Two ball valves hold the load of a hydraulic tool, and this part opens one of them when the other line is under pressure. It floats in a 9 mm H6 bore; distances run both ways from the bore's middle. Oilways 4 mm wide enter at 13 mm and must stay open. The valve seats begin at 10 mm, with noses 7 mm thick and 4 mm bores; a 2.5 mm cross hole at 13 mm joins each bore to its oilway. Behind each, an 8 mm ball rests with its nearest point at 20.5 mm, and can lift 1.4 mm. Trapped oil at up to 800 bar holds a ball shut; on the rod side it can reach 800 bar above the supply, as the overload valve there empties into the side being fed. The supply reaches 700 bar. 500 a year, in clean hydraulic oil.

At 800 bar the ball is held by 80 MPa × 12.6 mm² = 1,005 N, and on the rod side each bar of supply can add a bar to that. A 9 mm piston has 5.06 times the seat's area, so 800 / (5.06 − 1) = 197 bar of supply is enough to lift it, against 997 bar or 1,253 N.

The land is 16 mm long. It guides well in its bore and travels 2 mm each way before it lands on a seat; its end then stands at 10 mm, still short of the oilways at 11 mm. It shuts the seat's mouth there, and the oil leaves through the seat's cross hole. A nose on each end reaches 19.8 mm. In the middle both balls are free by 0.7 mm, and at full travel one is lifted by 1.3 mm without being jammed.

The noses are 2 mm thick, which leaves 1 mm all round for the oil in the seat's bore, and carry 1,253 N / 3.14 mm² = 400 MPa. The part is turned from 100Cr6, hardened to 58 HRC and ground to 0.01 mm under the bore, so little oil leaks past without a seal.

CAD program (CadQuery, mm):

```python
"""Pilot piston."""

import cadquery as cq

LAPPED = 0.005
PILOT_D, PILOT_L, PILOT_NOSE_D, PILOT_REACH = 9, 16, 2, 19.8
PILOT = [(PILOT_NOSE_D - 0.6, PILOT_REACH), (PILOT_NOSE_D, PILOT_REACH - 0.3), (PILOT_NOSE_D, PILOT_L / 2 + 0.7), (PILOT_NOSE_D + 1.4, PILOT_L / 2),
         (PILOT_D - 1, PILOT_L / 2), (PILOT_D - 2 * LAPPED, PILOT_L / 2 - 0.5)]


def turned(*corners):
    """A solid about Z through (diameter, z) corners."""
    return (
        cq.Workplane("XZ")
        .polyline([(d / 2, z) for d, z in corners])
        .close()
        .revolve(360, (0, 0, 0), (0, 1, 0))
    )


def shaft(profile):
    """A profile of (diameter, z) corners, solid to the axis."""
    return turned((0, profile[0][1]), *profile, (0, profile[-1][1]))


pilot = shaft(PILOT + [(d, -z) for d, z in PILOT[::-1]])

result = pilot
```
